A router's level axes run on 40 mm ball screws. Each thrust end has a pair of angular contact bearings, 30 x 62 x 16, in a 62 mm bore. This part keeps the outer rings in place. Distances are from the outer ring's exposed face, toward the nut.

- The housing's face lies at 2 mm on two housings and at 1 mm on the third. Each has four M6 threads on a 76 mm circle. On the third, springs under the screw heads press this part inward with 2.6 kN, and it must be free to move.
- It must press on the outer ring only, which is open from 46 mm diameter outward.
- The 40 mm screw turns through it.
- On one housing it also holds a rubber ring buffer, 62.8 mm outside and 30 long, whose foot lies at 7 mm.
- Thrust toward the nut: 11.4 kN peak from the drive on the first two housings. One of them holds the other end of the third's screw, so the springs' 2.6 kN pull on it too: 14.0 kN in all.
- Room: 48 mm from the axis.
- 120 a year.

The cap has to clamp the bearings before it touches the housing. Its spigot therefore reaches 2.3 mm to the flange's underside, which leaves a gap of 0.3 mm on the 2 mm housings and 1.3 mm on the third.

Everything that matters is round and on one axis, so it is turned from C45 bar, spigot first, and drilled in a jig. The spigot is 61.94 mm, an easy fit in the 62 mm bore. The 52 mm bore clears the screw by 6 mm all round and stays off the inner ring. The pressing face runs from 52 to about 61 mm, some 790 mm², so 14.0 kN gives 18 MPa.

The 90 mm flange is 9.7 mm thick and has four 6.6 mm holes. Each screw takes 3.5 kN at peak. A recess 62 mm wide and 5 deep grips the buffer's foot. All three caps have it, so one piece serves every housing.

The model, in OpenSCAD:

```openscad
// Bearing cap.

$fn = 180;

eps = 0.01;

M6_CLEAR = 6.6;
LEAD_IN = 0.5;

// 40 x 40 ball screw of table and carriage
bearing = 62;
shoulder = 52;
cap = 90;
cap_face = 12;
cap_holes = ring(76, 4, 45);

BRACKET_FACE = 2;
CAP_GAP = 0.3;
BUFFER_SEAT = 5;

spigot = bearing - 0.06;
under = BRACKET_FACE + CAP_GAP;
floor_z = cap_face - BUFFER_SEAT;

function polar(radius, angle) = [radius * cos(angle), radius * sin(angle)];

function ring(diameter, count, start = 0) =
    [for (k = [0 : count - 1]) polar(diameter / 2, start + 360 * k / count)];

// Holes through the flange, from z = bottom to z = top.
module holes(points, d, bottom, top) {
    for (point = points)
        translate([point[0], point[1], bottom - eps])
            cylinder(d = d, h = top - bottom + 2 * eps);
}

// A profile of (diameter, z), revolved about z.
module turned(profile) {
    rotate_extrude()
        polygon([for (p = profile) [p[0] / 2, p[1]]]);
}

difference() {
    turned([
        [shoulder, 0],
        [spigot - 2 * LEAD_IN, 0],
        [spigot, LEAD_IN],
        [spigot, under],
        [cap, under],
        [cap, cap_face - LEAD_IN],
        [cap - 2 * LEAD_IN, cap_face],
        [bearing, cap_face],
        [bearing, floor_z],
        [shoulder, floor_z]
    ]);
    holes(cap_holes, M6_CLEAR, under, cap_face);
}
```
